Riding on a wafer robot's wrist, this housing holds a laser that maps the cassette, and clamps the wafer blade; places are (x,y) in mm from the wrist's axis. The hub below has four M3 threads on a 35.31 mm circle at 45 degrees; the blade, 46 mm wide and 2.5 mm thick, runs along x, bears 2.27 kg at x = 177, is tied by M2.5 screws at (61,±18), takes vacuum through a 4 × 1 O-ring at (59,−11), and has an earthing lug at (30,2) that must stay reachable. The scanner, 35 × 24 × 12 mm, has M2.5 threads at (30,−41) and (50,−41) and an 8 mm nose along x, 5 mm above its base; hose and wires rise through the axis, a lid brings vacuum to the same port and takes M3 screws at (57,−59), (−3,−59), (56,20) and (−22.5,−20), a link passes 3.5 mm below the blade, and 400 are built a year.

The housing is both a box and the blade's clamp, so it is milled from a 6061-T6 block in three set-ups: top, underside and front. Black anodising keeps stray laser light down.

A slot 46.2 mm wide and 2.5 mm deep takes the blade flush with the underside, so the gap to the link stays 3.5 mm. Over it the floor is 3 mm thick. The load pulls on the tie screws with 22.3 × 164.5 / 48.5 = 76 N, 38 N each. Their corner is left solid, and also holds the 2 mm vacuum passage, with an O-ring seat at both ends.

The scanner stands on the floor at 5.5 mm. Its top is at 17.5, and the walls rise to 19.5. A 9 mm hole in the front wall meets its nose. Under the scanner's side the bottom is cut back by 3.5 mm. A 24 mm bore admits hose and wires, and a slot in the floor leaves the earthing lug in reach from inside.

CAD program (CadQuery, mm):

```python
"""Scanner housing."""

import math
import cadquery as cq

PITCH = {2.5: 0.45, 3: 0.5, 4: 0.7, 5: 0.8, 6: 1}
CLEARANCE = {2.5: 2.9, 3: 3.4, 4: 4.5, 5: 5.5, 6: 6.6}
JOINT_R = 27.5
BLADE_CIRCLE = 35.31
BLADE_T = 2.5
BLADE_ROOT_W = 46
PORT_AT = (59, -11)
PORT_D = 2
HOUSING_H, HOUSING_FRONT, HOUSING_SIDE, HOUSING_STEP, HOUSING_CORNER = 19.5, 66, -66, 3.5, 12
HOUSING_BORE, HOUSING_FOOT, BLADE_ROOT_SEAT = 24, -30, BLADE_ROOT_W + 0.2
HOUSING_FLOOR, BLADE_TIES = 5.5, [(61, 18), (61, -18)]
LID_SCREWS, LID_FLUSH_SCREWS = [(57, -59), (-3, -59)], [(56, 20), (-22.5, -20)]
LENS_Y = -41
LENS_Z = 10.5
LENS_D = 9
SCANNER_SCREWS = [(30, -41), (50, -41)]
SEAL_D, SEAL_DEPTH = 6.2, 0.8  # seat of an O-ring 4 x 1
BOND_AT = (30, 2)
BOND_WINDOW = (13, 9)


def level(z):
    return cq.Workplane("XY", origin=(0, 0, z))


def corner(x, y):
    return cq.selectors.NearestToPointSelector((x, y, HOUSING_H / 2))


def tapped(size, depth):
    """A blind tapped hole, going down from the origin."""
    r = (size - PITCH[size]) / 2
    core_depth = depth + 3 * PITCH[size]
    return (
        cq.Workplane("XZ")
        .polyline([
            (0, 0),
            (size / 2, 0),
            (size / 2, -depth),
            (r, -depth),
            (r, -core_depth),
            (0, -core_depth - 0.6 * r),
        ])
        .close()
        .revolve(360, (0, 0), (0, 1))
    )


arc_mid = JOINT_R * math.sqrt(0.5)
body = (
    cq.Workplane("XY")
    .moveTo(-JOINT_R, 0)
    .lineTo(-JOINT_R, HOUSING_SIDE)
    .lineTo(HOUSING_FRONT, HOUSING_SIDE)
    .lineTo(HOUSING_FRONT, JOINT_R)
    .lineTo(0, JOINT_R)
    .threePointArc((-arc_mid, arc_mid), (-JOINT_R, 0))
    .close()
    .extrude(HOUSING_H)
    .edges(corner(-JOINT_R, HOUSING_SIDE)).fillet(HOUSING_CORNER)
    .edges(corner(HOUSING_FRONT, HOUSING_SIDE)).fillet(2)
    .edges(corner(HOUSING_FRONT, JOINT_R)).fillet(4)
)
body = body.cut(level(0).circle(HOUSING_BORE / 2).extrude(HOUSING_H))

# the window for the bonding lug
body = body.cut(
    level(0)
    .center(BOND_AT[0], BOND_AT[1] - BOND_WINDOW[0] / 2)
    .slot2D(BOND_WINDOW[0] + BOND_WINDOW[1], BOND_WINDOW[1], 90)
    .extrude(HOUSING_FLOOR)
)

# the scanner's wing stands clear above the blade
body = body.cut(
    cq.Workplane("XY")
    .box(200, 100, HOUSING_STEP, centered=(True, False, False))
    .translate((0, HOUSING_FOOT - 100, 0))
)

# blade seat
body = body.cut(
    level(0)
    .center(HOUSING_FRONT / 2, 0)
    .slot2D(HOUSING_FRONT + BLADE_ROOT_SEAT, BLADE_ROOT_SEAT)
    .extrude(BLADE_T)
)

pocket = (
    level(HOUSING_FLOOR)
    .polyline([
        (-18, -54),
        (HOUSING_FRONT - 3, -54),
        (HOUSING_FRONT - 3, -21),
        (46, -21),
        (46, JOINT_R - 3),
        (-18, JOINT_R - 3),
    ])
    .close()
    .extrude(HOUSING_H)
    .edges("|Z")
    .filter(lambda e: e.Center().x > 0 or e.Center().y < 0)
    .fillet(3.5)
    .edges(corner(-18, JOINT_R - 3))
    .fillet(18)
)
body = body.cut(pocket)

# vacuum passage, with a seal at each end
for z in (BLADE_T, HOUSING_H):
    body = body.cut(level(z).center(*PORT_AT).circle(SEAL_D / 2).extrude(SEAL_DEPTH, both=True))
body = body.cut(level(BLADE_T).center(*PORT_AT).circle(PORT_D / 2).extrude(HOUSING_H - BLADE_T))

# wrist screws
body = body.cut(
    level(BLADE_T)
    .polarArray(BLADE_CIRCLE / 2, 45, 360, 4)
    .circle(CLEARANCE[3] / 2)
    .extrude(HOUSING_FLOOR - BLADE_T)
)

# blade ties
tie = tapped(2.5, 5).rotate((0, 0, 0), (1, 0, 0), 180)
for x, y in BLADE_TIES:
    body = body.cut(tie.translate((x, y, BLADE_T)))

# lid screws
lid_screw = tapped(3, 7)
for x, y in LID_SCREWS + LID_FLUSH_SCREWS:
    body = body.cut(lid_screw.translate((x, y, HOUSING_H)))

# scanner screws, countersunk from below
underside = cq.Workplane(cq.Plane((0, 0, HOUSING_STEP), (1, 0, 0), (0, 0, -1)))
body = (
    body.copyWorkplane(underside)
    .pushPoints([(x, -y) for x, y in SCANNER_SCREWS])
    .cskHole(CLEARANCE[2.5], 2.24 * 2.5, 90, depth=HOUSING_FLOOR - HOUSING_STEP)
)

# lens
body = body.cut(
    cq.Workplane("YZ", origin=(HOUSING_FRONT, 0, 0))
    .center(LENS_Y, LENS_Z)
    .circle(LENS_D / 2)
    .extrude(-3.5)
)

result = body
```
